The pilot's camera hangs under the nose of a spraying drone and tilts from 30° up to 90° down. Its tilt motor needs a support.

Take the tilt axis as datum, x along it, z up, and the camera's middle as x = 0. The nose cover's floor is a plastic sheet whose underside lies at z = 30. M4 screws come down through it at x = −22 and −4, y = 0. The motor is 24 mm across; its flat back stands at x = −36, with M3 threads at z = ±8 and the open end of its 6 mm shaft bore in the middle. The camera body swings within 23.5 mm of the axis at the lens, and within 21.2 mm at its other corners.

Camera and motor together weigh 70 g. Rotor vibration and spray reach the place. 30,000 a year.

Two flat faces at right angles are all that is asked, so a piece of 45 × 45 × 5 mm aluminium angle does it. It is sawn 26 mm long, just wider than the 24 mm motor, then drilled, tapped and anodised. No mould or bending tool is needed, and the corner comes square from the extrusion.

One leg lies under the nose floor, from z = 25 to 30. The lens corner reaches 23.5 mm from the axis, so even that would pass below it. The other leg stands behind the motor, from x = −41 to −36, with two 3.4 mm holes for its screws and a 7 mm hole in the middle.

The 5 mm thickness gives the M4 screws about seven turns of thread, so no loose nuts are needed above the camera. It is also far stiffer than 70 g requires, so it adds hardly any shake of its own. It does not keep the rotors' vibration out of the picture, though: a stiff bracket passes on whatever the nose floor brings. Whether the picture is steady enough must still be seen in flight; if it is not, rubber mounts belong between floor and bracket.

The model, in FreeCAD:

```python
"""Camera bracket."""

import FreeCAD as App
import Part
from FreeCAD import Vector

CLEAR = {3: 3.4, 4: 4.5, 5: 5.5, 6: 6.6, 8: 8.5}  # clearance holes
NOSE_SEAM = 480
NOSE_LEVELS = [(421, 14), (446, 0.7), (NOSE_SEAM, 0), (535, 1.2), (575, 30)]
CAMERA_AT = (0, 496, 391)
GIMBAL_SCREWS = [(-22, 0), (-4, 0)]
GIMBAL_ANGLE, GIMBAL_X, GIMBAL_TOP, GIMBAL_MOTOR_SCREWS = (45, 5, 26), -41, NOSE_LEVELS[0][0] - CAMERA_AT[2], [(0, 8), (0, -8)]
MIDDLE = [(0, 0)]


def gimbal_section():
    (leg, wall, _), x, top = GIMBAL_ANGLE, GIMBAL_X, GIMBAL_TOP
    return [(x, top), (x, top - leg), (x + wall, top - leg), (x + wall, top - wall), (x + leg, top - wall), (x + leg, top)]


(_, wall, length), x = GIMBAL_ANGLE, GIMBAL_X

points = [Vector(px, -length / 2, pz) for px, pz in gimbal_section()]
bracket = Part.Face(Part.makePolygon(points + points[:1])).extrude(Vector(0, length, 0))

holes = [Part.makeCylinder(4 / 2, wall, Vector(sx, sy, GIMBAL_TOP - wall)) for sx, sy in GIMBAL_SCREWS]
holes += [Part.makeCylinder(CLEAR[3] / 2, wall, Vector(x, sy, sz), Vector(1, 0, 0)) for sy, sz in GIMBAL_MOTOR_SCREWS]
holes += [Part.makeCylinder(7 / 2, wall, Vector(x, sy, sz), Vector(1, 0, 0)) for sy, sz in MIDDLE]

result = bracket.cut(holes)
Part.show(result)
```
